- The job is to close a foamed −80 °C freezer cabinet from above. The part is visible and is wiped clean.
- Datum: the cabinet's middle, its rear plane (y = 0) and its upper face.
- It fits between two side walls 1,146 mm apart and has to be joined to them. Their front flanges, in the plane y = 785, leave 1,106 mm between them.
- The back sheet reaches up to the upper face, with its inner side at y = 1.8 mm.
- A plastic door frame is bedded in front, from 1 to 65 mm below the upper face. The cold liner's flange behind it ends 50 mm below that face; at least 28 mm between the steels must stay free.
- A vacuum panel, 1,000 × 600 × 25 mm, lies flat underneath.
- Foam is poured in from below, and the air it drives up has to escape here.
- 3,000 a year, in rooms of up to 32 °C.

Four neighbours meet this sheet, so its edges matter more than its middle.

- **Sheet:** 1 mm DC01, laser cut, folded and powder-coated. Foam and vacuum panel back it all over, so it needs no beads or ribs.
- **Side flanges:** 21 mm down, 1,146 mm over their outer faces, so they lie against the walls for welding.
- **Front flange:** 1,105 mm long, it fits between the walls' flanges with 0.5 mm at each end and lies flush with them. The door frame gets one flat seat. At 21 mm high it stays 29 mm clear of the liner's flange, so the cold has no steel path.
- **Rear flange:** set in to y = 1.8 mm, so the back sheet lies flat against it.
- **Corners:** small reliefs keep the bends from tearing. With the walls they leave openings of about 1 mm, through which the air escapes ahead of the foam.

CAD program (CadQuery, mm):

```python
"""Top, drawn upside down: z = 0 is its upper face and z points down into the cabinet.

The front lies at -y, and y = 0 is 392.9 mm in front of the cabinet's rear plane.
"""

import cadquery as cq

W = 1148
D = 785
SKIN = 1
BACK_T = 0.8
FLANGE = 21


def channel(wide, high, long, t):
    """Sheet bent up along both sides; the inside radius is one thickness."""
    x = wide / 2
    return (
        cq.Workplane("XZ")
        .moveTo(-x, high)
        .vLineTo(2 * t)
        .tangentArcPoint((2 * t - x, 0), relative=False)
        .hLineTo(x - 2 * t)
        .tangentArcPoint((x, 2 * t), relative=False)
        .vLineTo(high)
        .hLineTo(x - t)
        .vLineTo(2 * t)
        .tangentArcPoint((x - 2 * t, t), relative=False)
        .hLineTo(2 * t - x)
        .tangentArcPoint((t - x, 2 * t), relative=False)
        .vLineTo(high)
        .close()
        .extrude(long / 2, both=True)
    )


def flange(sheet, x, y, facing, long, high, t):
    """Bends up a flange whose outer face passes through (x, y), with a relief at each end."""
    relief = cq.Workplane("XY").box(6 * t, long + 2 * t, 4 * t)
    bend = (
        cq.Workplane("XZ")
        .moveTo(-3 * t, 0)
        .hLineTo(-2 * t)
        .tangentArcPoint((0, 2 * t), relative=False)
        .vLineTo(high)
        .hLineTo(-t)
        .vLineTo(2 * t)
        .tangentArcPoint((-2 * t, t), relative=False)
        .hLineTo(-3 * t)
        .close()
        .extrude(long / 2, both=True)
    )

    def place(part):
        return part.rotate((0, 0, 0), (0, 0, 1), facing).translate((x, y, 0))

    return sheet.cut(place(relief)).union(place(bend))


front = -1
high = FLANGE

l, y = W - 2 * SKIN, (D - BACK_T) / 2
sheet = channel(l, FLANGE, 2 * y - 4 * SKIN, SKIN)
sheet = flange(sheet, 0, front * (SKIN - y), -90 * front, l - 16, FLANGE, SKIN)
sheet = flange(sheet, 0, front * y, 90 * front, W - 2 * FLANGE - 1, high, SKIN)

result = sheet
```
